A small indoor robot has sprung driving wheels, and each wheel's carrier slides up and down on a pair of upright posts. We need the post, 160 a year. It stands between a lower steel plate 5 mm thick and an upper one 6 mm thick, whose facing sides are 148 mm apart; both have reamed 9 mm holes for it, and the post must keep the plates square and that far apart. A linear ball bearing of 12 mm bore runs on it, 22 mm up and down from the middle position. A spring with 18.4 mm inside and a stop tube of 11.5 mm bore, which must grip, go round its upper part. At worst the carrier bends the post with about 10 N m.

Balls run straight on this surface, so it has to be hard: I cut the post from hardened shaft. Its diameter is 12 g6, 11.983 to 11.994 mm, to which such shaft is sold ready ground, and which leaves 0.017 mm of play at most in the 12 mm bearing. A post of 11.96 mm would have 0.04 mm, over twice as much, so the carrier would rock and too few balls would bear the load. In bending, 10 N m over a section modulus of 169 mm³ gives 59 MPa, which is little for this steel.

Each end is turned down to a spigot of 8.97 mm for the reamed holes, so the holes set the post's place and the shoulders, 148 mm apart, set the plates' distance. The spigots are only 4 mm long, shorter than either plate is thick. A screw's head therefore pulls the plate against the shoulder and never bottoms on the spigot. Both ends are tapped M6, 16 mm deep. Small 0.3 mm chamfers let the bearing and the plates go on without scraping.

CAD program (OpenSCAD, mm):

```openscad
// Guide post.

$fn = 96;

PITCH = 1.0;  // ISO 261 coarse thread, M6
WHEEL_D = 165;
AXLE_Z = WHEEL_D / 2;
CARRIER_H = 51;
POST_D = 12;
POST_PLAY = 0.012;  // the middle of 12 g6, 11.983 to 11.994, for the ball bearing
ROD_THREAD = 16;
POST_SPIGOT_D = 9;
POST_SPIGOT_L = 4;
POST_SPIGOT_PLAY = 0.03;
TRAVEL = 22;
BUMP_T = 3;  // the foot and the crest of a 10 degree ramp take 19.7 of the travel
BUSH_FLANGE_T = 6;
SPRING_L = 66;

CARRIER_TOP = AXLE_Z + CARRIER_H / 2;
FLOOR_TOP = AXLE_Z - CARRIER_H / 2 - TRAVEL - BUMP_T;
SPRING_Z = CARRIER_TOP + BUSH_FLANGE_T;
BRIDGE_Z = SPRING_Z + SPRING_L;

d = POST_D - POST_PLAY;
spigot = POST_SPIGOT_D - POST_SPIGOT_PLAY;
length = BRIDGE_Z - FLOOR_TOP;
low = -POST_SPIGOT_L;
high = length + POST_SPIGOT_L;
rim = 0.3;  // chamfer

// Blind tapped hole: the thread, then the tap drill three pitches further, and its point.
module tapped(d, depth) {
    core = d - PITCH;
    end = depth + 3 * PITCH;
    rotate_extrude()
        polygon([[0, 1], [d / 2, 1], [d / 2, -depth], [core / 2, -depth],
                 [core / 2, -end], [0, -end - 0.3 * core]]);
}

// A round bar with both rims chamfered.
module bar(d, h) {
    rotate_extrude()
        polygon([[0, 0], [d / 2 - rim, 0], [d / 2, rim],
                 [d / 2, h - rim], [d / 2 - rim, h], [0, h]]);
}

difference() {
    union() {
        bar(d, length);
        translate([0, 0, low]) bar(spigot, high - low);
    }
    translate([0, 0, low]) rotate([180, 0, 0]) tapped(6, ROD_THREAD);
    translate([0, 0, high]) tapped(6, ROD_THREAD);
}
```
